The front frame of a pull-out unit stands on rollers and moves 50 mm sideways on them. This is its bottom cross member. Datum: mid-length.

- It is welded between two 20 mm square uprights, whose facing sides are 410 mm apart, and lies flush with them front and back.
- Two 20 mm rollers run along its underside. With the frame fully out, one bears 220 N near mid-length.
- A steel strip, 10 × 2 mm, is welded along its rear face and stands 5 mm below the underside.
- At each end a fixed stop, 16 mm in diameter, works inside the member against the upright. It sits on an arm 18 mm high that comes in from the rear, with its centre 8 mm in front of the rear face. Stop, arm and fixing are 19 mm long in all.
- 3,000 a year.

The stops have to work inside the member, so it is a tube: 20 × 35 mm with a 1.2 mm wall, in S235. The 20 mm matches the uprights. The 35 mm height leaves room for the stops' openings and, below them, a band of rear face for the strip's weld.

Each opening is a notch milled from the tube's end through the rear wall, 76 mm long: 50 mm of travel, 19 mm of stop and 7 mm to spare. At 21 mm high it clears the 18 mm arm by 1.5 mm above and below. Its inner corners have a 6 mm radius.

A 220 N roller at mid-span makes at most 220 × 410 / 4 = 22.6 N m. On a section modulus of 1,180 mm³ that is 19 MPa. The underside stays whole for the rollers.

The tube is sawn, milled, drilled, welded in and powder coated. Its front face also has two 10 mm holes, 145 and 193 mm right of the middle.

The part in CadQuery (millimetres):

```python
"""Lower front rail. The lower (-1) or upper (1) rail."""

import cadquery as cq

BASKET = {"Small": (430, 255, 187, 13), "Large": (445, 380, 305, 19)}
TUBE = 20
RAIL_TUBE = (TUBE, 35, 1.2, 1.5)
FRONT_HOLES = (145, 193)
FRONT_HOLE_D = 10
FRONT_HOLE_Z = -6
FRONT_HALF = (BASKET["Small"][0] - TUBE) / 2  # to the uprights' inner faces
RAIL_NOTCH_L = 76
RAIL_NOTCH_W = 21
RAIL_NOTCH_R = 6


def tube(section, length, plane):
    w, h, wall, r = section
    outer = cq.Workplane(plane).rect(w, h).extrude(length / 2, both=True).edges("|X").fillet(r)
    inner = (
        cq.Workplane(plane)
        .rect(w - 2 * wall, h - 2 * wall)
        .extrude(length / 2, both=True)
        .edges("|X")
        .fillet(r - wall)
    )
    return outer.cut(inner)


side = -1

notches = (
    cq.Workplane("XZ", origin=(0, TUBE / 2, 0))
    .pushPoints([(-FRONT_HALF, 0), (FRONT_HALF, 0)])
    .rect(2 * RAIL_NOTCH_L, RAIL_NOTCH_W)  # lets the stop lugs in
    .extrude(TUBE / 2)
    .edges("|Y")
    .fillet(RAIL_NOTCH_R)
)

holes = (
    cq.Workplane("XZ", origin=(0, -TUBE / 2, 0))
    .pushPoints([(x, side * FRONT_HOLE_Z) for x in FRONT_HOLES])
    .circle(FRONT_HOLE_D / 2)
    .extrude(-TUBE / 2)
)

result = tube(RAIL_TUBE, 2 * FRONT_HALF, "YZ").cut(notches).cut(holes)
```
